This part is the body of a robot's gripper, between the wrist's tool face and the jaw mechanism. Measure forward from the tool face, which follows ISO 9409-1-31.5-4-M5: 20 mm centring bore and, on a 31.5 mm circle, four M5 threads and a 5 mm pin hole, 6 mm deep, on the left. The jaw guide, 80 × 62 mm, mounts at 51 mm with four M4 screws at ±33 and ±25 mm. From it a servo, 58 × 40 mm and 36 mm deep, hangs back into the hand, with two M3 threads in each side, 8 mm above and below the axis at 41 mm; its 4 mm cable leaves on the right at 27 mm. A camera, 90 × 25 mm, looks forward; its back lies at 10 mm and its centre 52 mm above the axis, with M3 threads 45 mm apart. The gripper holds 5 kg at 125 mm. Annual need: one.

What is needed is a hollow, tapering box with a camera bracket growing out of it, once. Printing it in PA12 powder takes no mould and makes the bracket part of the shell.

The walls are 3 mm, and thin to 2.1 mm where the taper meets the flanks. The back is 6 mm, because the tool screws clamp there: 5 kg at 125 mm gives 6.1 N m, or about 140 N on each of the two screws in tension. A short spigot and a 5 × 10 mm pin, glued into the back for half its length, locate the hand on the tool face.

The shell widens from 50 mm square to the guide's 80 × 62 mm. Four corner columns hold threaded inserts, since the guide comes off for service and threads in nylon would wear. Pads inside both flanks reach in toward the servo, so side screws can steady it. The camera's plate is 5 mm thick and braced by a rib. A 9 mm port passes the cable.

Pads 58 mm apart, just the servo's width, and a rib that touched the camera's underside would leave no play for a print's error of some 0.3 mm. So each pad stands back by 0.3 mm, which makes 58.6 mm between them and which the side screws then draw in, and the rib's face lies 0.5 mm below the camera.

The model, in build123d:

```python
"""Hand shell. Z runs forward from the wrist's axis, with the tool face at z = 117; Y is up and X to the left."""

from functools import cache
from math import cos, radians, sin
from build123d import *

CLEARANCE = {3: 3.4, 4: 4.5, 5: 5.5, 6: 6.6, 8: 9.0}  # ISO 273 medium
INSERT_HOLE = 5.0
LEAD_IN = 0.5
SLIP = 0.1  # play of the spigot, on its radius
GLUE = 0.2
SERVO_PLAY = 0.3  # between each pad and the servo; the side screws draw it in
CAMERA_PLAY = 0.5  # between the rib's face and the camera's underside
UP = (0, 0, 1)
DOWN = (0, 0, -1)
MINUS_X = (-1, 0, 0)


def circle(pcd, count, z, start=0):
    """Points of a bolt circle about Z."""
    return [(pcd / 2 * cos(a := radians(start + 360 * k / count)), pcd / 2 * sin(a), z) for k in range(count)]


def grid(x, y, z, centre=(0, 0)):
    """The corners of a rectangle, x and y from its centre."""
    return [(centre[0] + i * x, centre[1] + j * y, z) for i in (1, -1) if x or i > 0 for j in (1, -1) if y or j > 0]


def level(points, z):
    return [(p[0], p[1], z) for p in points]


CABLE_BORE = 9
HAND_CAMERA = (90, 25, 25)
CAMERA_BOLTS = grid(22.5, 0, 0)
TOOL_BORE = 20
TOOL_PCD = 31.5
TOOL_DOWEL = (5, 10)
TOOL_Z1 = 117
TOOL_SPIGOT = 4
TOOL_BOLTS = circle(TOOL_PCD, 4, 0, 45)
HAND_W = 80
HAND_H = 62
HAND_NECK = 50
HAND_FULL = 132
HAND_BACK = 6
HAND_WALL = 3
GUIDE_Z0 = 168
GUIDE_BOLTS = grid(33, 25, 0)
JAW_SERVO = (58, 40, 36)
HAND_CAMERA_AT, HAND_PORT_Z, HAND_SCREW_Y, HAND_SCREW_Z = (0, 52, 127), 144, 8, 158


def facing(way, points):
    """Places at these points whose Z looks that way: out of a hole, or along a screw from tip to head."""
    return [Plane(p, z_dir=way).location for p in points]


def turned(*corners, mode=Mode.ADD):
    """Revolves an outline of (diameter, z) or (diameter, z, chamfer) about Z."""
    points, outline = [Vector(c[0] / 2, c[1]) for c in corners], []
    for k, (corner, p) in enumerate(zip(corners, points)):
        neighbours = points[k - 1], points[(k + 1) % len(points)]
        outline += [p + (q - p).normalized() * corner[2] for q in neighbours] if len(corner) > 2 else [p]
    with BuildSketch(Plane.XZ) as half:
        Polygon(*outline, align=None)
    revolve(half.sketch, Axis.Z, mode=mode)


def slab(outline, z0, z1, plane=Plane.XY, mode=Mode.ADD):
    """Extrudes a sketch, or a list of corners, from z0 to z1 of that plane."""
    with BuildSketch(plane.offset(z0)) as face:
        Polygon(*outline, align=None) if isinstance(outline, list) else add(outline)
    extrude(face.sketch, z1 - z0, dir=plane.z_dir, mode=mode)


def oblong(width, height, radius=0, centre=(0, 0)):
    with BuildSketch() as face:
        with Locations(centre):
            RectangleRounded(width, height, radius) if radius else Rectangle(width, height)
    return face.sketch


def drilled(way, points, d, depth):
    with Locations(*facing(way, points)):
        Cylinder(d / 2, depth, align=(Align.CENTER, Align.CENTER, Align.MAX), mode=Mode.SUBTRACT)


def mouth(way, points, d, size=LEAD_IN):
    """A 45 degree chamfer at the mouth of a hole."""
    with Locations(*facing(way, points)):
        Cone(d / 2, d / 2 + size, size, align=(Align.CENTER, Align.CENTER, Align.MAX), mode=Mode.SUBTRACT)


def seat(way, points, d, depth):
    drilled(way, points, d, depth)
    mouth(way, points, d)


TOOL_PIN = (TOOL_PCD / 2, 0, TOOL_Z1)


def hand_screws(side, x, z=HAND_SCREW_Z):
    """Two screws through each side of the shell steady the jaw servo."""
    return [(side * x, y, z) for y in (HAND_SCREW_Y, -HAND_SCREW_Y)]


def hand_body(inset, z0):
    with BuildPart() as body:
        for z, width, height in ((z0, HAND_NECK, HAND_NECK), (HAND_FULL, HAND_W, HAND_H)):
            with BuildSketch(Plane.XY.offset(z)):
                RectangleRounded(width - 2 * inset, height - 2 * inset, 8 - inset)
        loft()
        slab(oblong(HAND_W - 2 * inset, HAND_H - 2 * inset, 8 - inset), HAND_FULL, GUIDE_Z0)
    return body.part


@cache
def make_hand_shell():
    _, lens_y, lens_z = HAND_CAMERA_AT
    rib_y = lens_y - HAND_CAMERA[1] / 2 - CAMERA_PLAY
    with BuildPart() as shell:
        add(hand_body(0, TOOL_Z1))
        slab([(HAND_H / 2 - 6, lens_z - 5), (rib_y, lens_z - 5), (rib_y, lens_z + 20), (HAND_H / 2 - 6, lens_z + 30)], -20, 20, Plane.YZ)
        slab(oblong(60, 26, 4, (0, lens_y - 5)), lens_z - 5, lens_z)  # the camera's back plate
        add(hand_body(HAND_WALL, TOOL_Z1 + HAND_BACK), mode=Mode.SUBTRACT)
        with BuildSketch(Plane.XY.offset(HAND_FULL)):
            with Locations(*GUIDE_BOLTS):
                Circle(5.2)
        extrude(amount=GUIDE_Z0 - HAND_FULL)
        turned((0, TOOL_Z1 - TOOL_SPIGOT), (TOOL_BORE - 2 * SLIP, TOOL_Z1 - TOOL_SPIGOT, LEAD_IN), (TOOL_BORE - 2 * SLIP, TOOL_Z1), (0, TOOL_Z1))
        drilled(DOWN, [TOOL_PIN], TOOL_DOWEL[0] + GLUE, TOOL_DOWEL[1] / 2)
        drilled(UP, level(GUIDE_BOLTS, GUIDE_Z0), INSERT_HOLE, 9)
        drilled(DOWN, level(TOOL_BOLTS, TOOL_Z1), CLEARANCE[5], HAND_BACK)
        drilled(DOWN, [(x, lens_y, lens_z - 5) for x, _, _ in CAMERA_BOLTS], CLEARANCE[3], 5)
        for side in (1, -1):
            slab(oblong(2 * HAND_SCREW_Y + 10, 10, 4, (0, HAND_SCREW_Z)), *sorted((side * (JAW_SERVO[0] / 2 + SERVO_PLAY), side * (HAND_W / 2 - 1))), Plane.YZ)
            drilled((side, 0, 0), hand_screws(side, HAND_W / 2), CLEARANCE[3], (HAND_W - JAW_SERVO[0]) / 2)
        seat(MINUS_X, [(-HAND_W / 2, 0, HAND_PORT_Z)], CABLE_BORE, HAND_WALL + 1)  # for the cable
    return shell.part


result = make_hand_shell()
```
